In a hard landing the 3.65 g pouch battery of a small drone can slide toward its charge socket, whose back stands only 0.55 mm from the battery's end face; this part protects the pouch there. Heights are from the battery's underside: the end face is flat from 1.2 to 4.9 mm and 13 mm wide, a protection circuit projects from it up to 2.5 mm, the socket begins at 4.2 mm, with a body 4.25 mm wide and ears 7.65 mm over all, and a foam tape overhangs at 6.2 mm. The yearly need is 200,000.

What threatens the pouch is a hard plastic edge at close range. A strip of self-adhesive foam on the end face keeps the two apart and softens the knock.

At 0.5 mm thick it fits the 0.55 mm gap without pressing on the battery. Its height of 3.5 mm fits between the protection circuit and the overhanging tape. The lower part sticks to the flat of the end face, and the upper part stands in front of the socket where the pouch's edge curves away.

The width of 9 mm covers the socket's ears with 0.7 mm to spare on each side. It is die cut with 0.8 mm corners.

The model, in CadQuery:

```python
"""Cell buffer, drawn lying flat about its own middle: x is its height on the battery, y its width, and the face at z = 0 sticks to the end face."""

import cadquery as cq

BUFFER = (3.5, 9, 0.5)  # between the pouch and the charge socket
DIE_CUT_R = 0.8


def die_cut(wide, long, thick, corner=DIE_CUT_R):
    """A pad."""
    return (
        cq.Workplane("XY")
        .box(wide, long, thick, centered=(True, True, False))
        .edges("|Z")
        .fillet(corner)
    )


result = die_cut(*BUFFER)
```
